- Floor and front wall of a belt oil skimmer's drive housing, above a 60 °C coolant tank; oily splashes.
- In mm: x right from the housing's middle, y back from the cover's front, z up from the foot.
- Foot: flat top, x −2 to 68, y 4 to 108.
- Gearmotor behind the wall: face at y 4; 8 mm shaft at x 14, z 43.5; M4 threads at x −28 and 13, z 23 and 64.
- Its 48 mm pulley starts at y −2. Allow 85 N down at y −33 for the belt's tension and the pulley's weight.
- Cover: inside x ±73.5, y 1.5 to 106.5, z 88.5; M4 screws through its sides at y 9.5, z 64 and y 84, z 6.5.
- In the floor: 14 × 12.6 cord bushing at x −57, y 52; M4 earth studs at −57, 32 and −59, 80.
- Wires tied near the top at x ±51.
- 1,500 a year.

An overhung belt load and wet surroundings lead to 2 mm stainless 316, laser cut and folded. The floor is spot-welded to the foot.

The gearmotor fixes the wall's rear face, so 4 mm remain between wall and pulley. M4 pan heads take 3.1 mm of that. With 3 mm sheet they would touch the pulley.

This load tips the wall forward with 85 × 36 = 3,060 N·mm. On its fold alone, the 146 mm wide wall (I = 97 mm⁴) would lean about 3,060 × 43 / (193,000 × 97) = 0.007 rad, or 0.4°. So each 14 mm high side cheek rises at its front into an 18 mm wide post, which is welded to the wall.

Posts and cheeks are tapped M4 for the cover and stand 0.3 mm inside it. At the top, each post folds inward to a lug with a 5 mm hole for a cable tie. The shaft passes through a 10 mm hole, 1 mm clear all round.

The part in CadQuery (millimetres):

```python
"""Base. Here z = 0 lies 42 mm (FOOT_H) below the foot's flat top, from which the brief counts z."""

import cadquery as cq

M4 = 4
M4_CLEAR = 4.5
SHEET = 1.5
FOOT_H = 42
WIDTH = 150
DEPTH = 108
HEIGHT = 90
TOP = FOOT_H + HEIGHT
CORNER_GAP = 0.2  # corner seams and bend reliefs are drawn without the weld that fills them
COVER_SCREWS = [(9.5, 106), (84, 48.5)]  # y, z on both sides
BASE_T, BASE_PLAY = 2, 0.3
BASE_W = WIDTH - 2 * (SHEET + BASE_PLAY)
WALL_W, WALL_Y, WALL_TOP = 146, 2, TOP - 3.5
FLOOR_END = DEPTH - 2
CHEEK_Y, CHEEK_H, POST_W, POST_H = 8, 14, 18, 86  # cheeks and posts are tapped for the cover's screws
POST_Y = WALL_Y + BASE_T + CORNER_GAP + POST_W / 2  # the posts are welded to the front wall and brace it
LUG_X, LUG_HOLE = 51, 5  # each post folds in to a lug for a cable tie
CORD_AT, EARTH_AT, BOND_AT = (-57, 52), (-57, 32), (-59, 80)  # bushing, and studs for the cord's and the cover's earth
BUSHING_HOLE = 14
BUSHING_FLATS = 12.6
AXIS_X = 14
AXIS_Z = 85.5
MOTOR_X, MOTOR_PITCH = -7.5, 41  # middle and side of its square of screws
SHAFT_HOLE = 10

bend = 2 * BASE_T


def folded(block, room, edges):
    """Sheet left between a block and the room inside it, bent at the edges; the inside radius is one thickness."""
    return block.edges(edges).fillet(bend).cut(room.edges(edges).fillet(BASE_T))


# front wall and floor
block = cq.Workplane(origin=(0, WALL_Y, FOOT_H)).box(
    WALL_W, FLOOR_END - WALL_Y, WALL_TOP - FOOT_H, centered=(True, False, False)
)
base = folded(block, block.translate((0, BASE_T, BASE_T)), "|X and <Y and <Z")

# room for cheeks and reliefs
base = base.cut(
    cq.Workplane(origin=(0, WALL_Y + bend, FOOT_H))
    .rarray(BASE_W, 1, 2, 1)
    .box(2 * (bend + BASE_T / 2), DEPTH, bend, centered=(True, False, False))
)

# cheeks
block = cq.Workplane(origin=(0, CHEEK_Y, FOOT_H)).box(
    BASE_W, FLOOR_END - CHEEK_Y, CHEEK_H, centered=(True, False, False)
)
room = cq.Workplane(origin=(0, CHEEK_Y, FOOT_H + BASE_T)).box(
    BASE_W - 2 * BASE_T, FLOOR_END - CHEEK_Y, CHEEK_H, centered=(True, False, False)
)
base = base.union(folded(block, room, "|Y and <Z"))

# posts and their lugs
lug_end = LUG_X - LUG_HOLE
block = cq.Workplane(origin=(lug_end, POST_Y, FOOT_H + bend)).box(
    BASE_W / 2 - lug_end, POST_W, POST_H - bend, centered=(False, True, False)
)
post = folded(block, block.translate((-BASE_T, 0, -BASE_T)), "|Y and >X and >Z")
base = base.union(post).union(post.mirror("YZ"))
base = base.cut(
    cq.Workplane(origin=(0, POST_Y, FOOT_H + POST_H))
    .rarray(2 * LUG_X, 1, 2, 1)
    .circle(LUG_HOLE / 2)
    .extrude(-BASE_T)
)

# shaft and motor screws
wall = cq.Workplane("XZ", origin=(0, WALL_Y, 0))
base = base.cut(wall.center(AXIS_X, AXIS_Z).circle(SHAFT_HOLE / 2).extrude(-BASE_T))
base = base.cut(
    wall.center(MOTOR_X, AXIS_Z)
    .rarray(MOTOR_PITCH, MOTOR_PITCH, 2, 2)
    .circle(M4_CLEAR / 2)
    .extrude(-BASE_T)
)

# bushing with two flats, and earth studs
cord = cq.Workplane(origin=(*CORD_AT, FOOT_H))
bushing = cord.circle(BUSHING_HOLE / 2).extrude(BASE_T).intersect(
    cq.Workplane(origin=(*CORD_AT, FOOT_H)).box(
        BUSHING_HOLE, BUSHING_FLATS, BASE_T, centered=(True, True, False)
    )
)
base = base.cut(bushing)
base = base.cut(
    cq.Workplane(origin=(0, 0, FOOT_H))
    .pushPoints([EARTH_AT, BOND_AT])
    .circle(M4 / 2)
    .extrude(BASE_T)
)

# cover screws
base = base.cut(
    cq.Workplane("YZ").pushPoints(COVER_SCREWS).circle(M4 / 2).extrude(WIDTH / 2, both=True)
)

result = base
```
